- Seat for a bought screw feeder at the left edge of a machine's deck. A tool picks screws from it at one point.
- Datum: feeder centre X0 Y0, deck top Z0.
- Feeder: 190 x 124, about 3 kg, on four 18 mm feet at X±68, Y±42 with M4 threads from below. The feet must stand at Z10.
- Deck: ends at X-53, so the feeder overhangs to the left. M5 threads at X0, Y±69.
- Four corner blocks hold the feeder sideways, with M4 screws from above at X±100.6, Y±52.1 and X±85.1, Y±67.6.
- The tool can't move along Y, so the feeder needs at least ±2.5 of adjustment that way.
- Indoor use; 200 a year.

The feeder's pick point has to be brought onto the tool's line along Y, so the plate moves with the feeder on it. Two slots, 5.6 mm wide and open at the front and rear edges, let it slide about 3 mm either way under its M5 screws. Across, the slots leave only 0.3 mm a side, and the tool can make up that direction itself.

The plate is milled from 6061, 218 x 158 x 10 mm. The thickness puts the feet at the right height and gives the corner blocks' eight M4 threads their full depth. The outline carries all four blocks.

Two M4 screws from below hold the feeder down. They go into the left pair of feet, because only those hang beyond the deck where a key can reach. Their heads sink 4.5 mm into the underside. The feeder's centre lies 53 mm inside the deck's edge, so the overhang can't tip it.

The model, in OpenSCAD:

```openscad
// Presenter plate.

$fn = 96;

eps = 0.01;

M4 = 4;
M4_CLEAR = 4.5;
M4_COUNTERBORE = 8;
PRESENTER = [190, 124];
SEAT = [218, 158, 10];
CORNER_WALL = 11;
CORNER_SCREWS = [[CORNER_WALL / 2, -10], [-10, CORNER_WALL / 2]];
CORNERS = [[1, 1], [-1, 1], [-1, -1], [1, -1]];
HOLD_DOWNS = [[-68, -42], [-68, 42]];  // screws into the two feet that overhang the deck

length = SEAT[0];
width = SEAT[1];
t = SEAT[2];
corner_radius = 2;
slot_length = 32;
slot_width = 5.6;
sink = 4.5;

module slab(x, y, radius) {
    offset(r = radius)
        square([x - 2 * radius, y - 2 * radius], center = true);
}

// A slot along y, by its overall length.
module slot(length, width) {
    hull()
        for (y = [-1, 1] * (length - width) / 2)
            translate([0, y])
                circle(d = width);
}

module corner_screws() {
    for (k = [0:3])
        translate([CORNERS[k][0] * (PRESENTER[0] / 2 + 0.1),
                   CORNERS[k][1] * (PRESENTER[1] / 2 + 0.1)])
            rotate(90 * k)
                for (p = CORNER_SCREWS)
                    translate(p)
                        circle(d = M4);
}

difference() {
    linear_extrude(t)
        difference() {
            slab(length, width, corner_radius);
            for (y = [-1, 1] * width / 2)
                translate([0, y])
                    slot(slot_length, slot_width);
            corner_screws();
            for (p = HOLD_DOWNS)
                translate(p)
                    circle(d = M4_CLEAR);
        }

    // counterbores from below
    for (p = HOLD_DOWNS)
        translate([p[0], p[1], -eps])
            cylinder(d = M4_COUNTERBORE, h = sink + eps);
}
```
